- Encloses the sliding arm of a laboratory robot, with its rail, belt and cable.
- Datum: x from the arm's middle, y back from the front end plate, z up from that plate's lower edge.
- Inside: a structural profile, x = ±41, z = 26 to 51, 392 mm long.
- From below, a fixed saddle with its bracket enters between x = -30 and 12 while the arm slides past. A switch flag on its left side reaches x = -40 at z = 16.4 to 17.4, and the flag's screw heads reach x = -32.65 at z = 3 to 9.
- A rolling cable's lower run lies at x = 30, z = 4, and needs support.
- A tower stands over the first 61 mm, its lower edge at z = 53.
- End plates at both ends: M3 screws at x = ±38, z = 6, reaching 8 mm in.
- A beam passes below z = -7.
- Cleaned with solvents; 300 per year.

The saddle needs an opening along the whole length, and both ends need threads. An extrusion gives both with no added pieces, and avoids a 392 mm mould. It is sawn, then milled and drilled.

The section is 88 mm wide and 59 high with 2 mm walls, leaving 1 mm beside the inner profile. Its top is arched by 4 mm. The slot below runs from x = -32 to 22, so the saddle has 2 mm on the left and 10 on the right. The floor left beyond x = 22 carries the rolling cable.

Two solid lands of 9 x 9 mm in the lower corners take the M3 threads from either end. The left one clears the flag's screw heads by 0.85 mm. The arch would foul the tower, so the top is milled away to z = 51 over the first 62 mm. That leaves 2 mm under the tower.

The model, in OpenSCAD:

```openscad
// Arm cover. The brief's datum lies at x = 0, y = -7, z = 100 here.

$fn = 96;
eps = 0.01;

SKIN = 2;
SADDLE_X = [-30, 10];
ARM_W = 88;
ARM_Y = [-7, 385];
ARM_Z = [100, 155];
ARM_CROWN = 4;
ARM_CAP_L = 12;
ARM_R = 3.2;
TOWER_KNEE = -15;
TOWER_SEAT = 153;
SHEET = 1.2;
TOWER_WALL_T = 3;
REAR_POST_L = 65;
WALL_FACE = TOWER_KNEE + TOWER_WALL_T;
TOWER_REAR = WALL_FACE + REAR_POST_L + SHEET;

// M3 screws: the cover's are M3x16, the cap's M3x20
SCREW_M = 3;
PITCH = 0.5;
SCREW_X = [-38, 38];
SCREW_Z = 106;
ARM_COVER_SCREW_L = 16;
ARM_COVER_GRIP = 8;
ARM_CAP_SCREW_L = 20;

function thread_depth(length, grip) = ceil(length - grip + 1.5 * PITCH);

module rectangle(u0, u1, v0, v1, radius = 0) {
    translate([u0 + radius, v0 + radius])
        offset(r = radius)
            square([u1 - u0 - 2 * radius, v1 - v0 - 2 * radius]);
}

// A rectangle whose top is arched, with round corners.
module crowned(u0, u1, v0, v1, crown, radius, steps = 48) {
    half = (u1 - u0) / 2;
    mid = (u0 + u1) / 2;
    arc_r = (half * half + crown * crown) / (2 * crown);
    sweep = asin(half / arc_r);
    arch = [for (i = [0:steps])
        let (a = sweep * (1 - 2 * i / steps))
        [mid + arc_r * sin(a), v1 + crown - arc_r + arc_r * cos(a)]];
    offset(r = radius)
        offset(delta = -radius)
            polygon(concat([[u0, v0], [u1, v0]], arch));
}

module arm_outline(inset = 0) {
    crowned(inset - ARM_W / 2, ARM_W / 2 - inset,
            ARM_Z[0] + inset, ARM_Z[1] - inset, ARM_CROWN, ARM_R - inset);
}

module arm_cover_section() {
    difference() {
        arm_outline();
        arm_outline(SKIN);
        rectangle(SADDLE_X[0] - 2, 22, ARM_Z[0] - 1, ARM_Z[0] + 5);
    }
    // lands for the screws
    for (x = SCREW_X)
        rectangle(x - 4.5, x + 4.5, ARM_Z[0] + 1, SCREW_Z + 4, 2);
}

// A threaded hole with its mouth at z = 0, going up
module tap(m, depth, pitch) {
    translate([0, 0, -eps])
        cylinder(d = m, h = depth + eps);
    translate([0, 0, -eps])
        cylinder(d = m - pitch, h = depth + 2 * pitch + eps);
}

difference() {
    translate([0, ARM_Y[1], 0])
        rotate([90, 0, 0])
            linear_extrude(height = ARM_Y[1] - ARM_Y[0])
                arm_cover_section();

    // the tower stands here
    translate([-ARM_W, ARM_Y[0] - 1, TOWER_SEAT - 2])
        cube([2 * ARM_W, TOWER_REAR + 0.5 - ARM_Y[0] + 1, 12]);

    for (x = SCREW_X) {
        // arm cover screws, from the front
        translate([x, TOWER_KNEE + ARM_COVER_GRIP, SCREW_Z])
            rotate([-90, 0, 0])
                tap(SCREW_M, thread_depth(ARM_COVER_SCREW_L, ARM_COVER_GRIP), PITCH);

        // lower arm cap screws, from the rear
        translate([x, ARM_Y[1], SCREW_Z])
            rotate([90, 0, 0])
                tap(SCREW_M, thread_depth(ARM_CAP_SCREW_L, ARM_CAP_L), PITCH);
    }
}
```
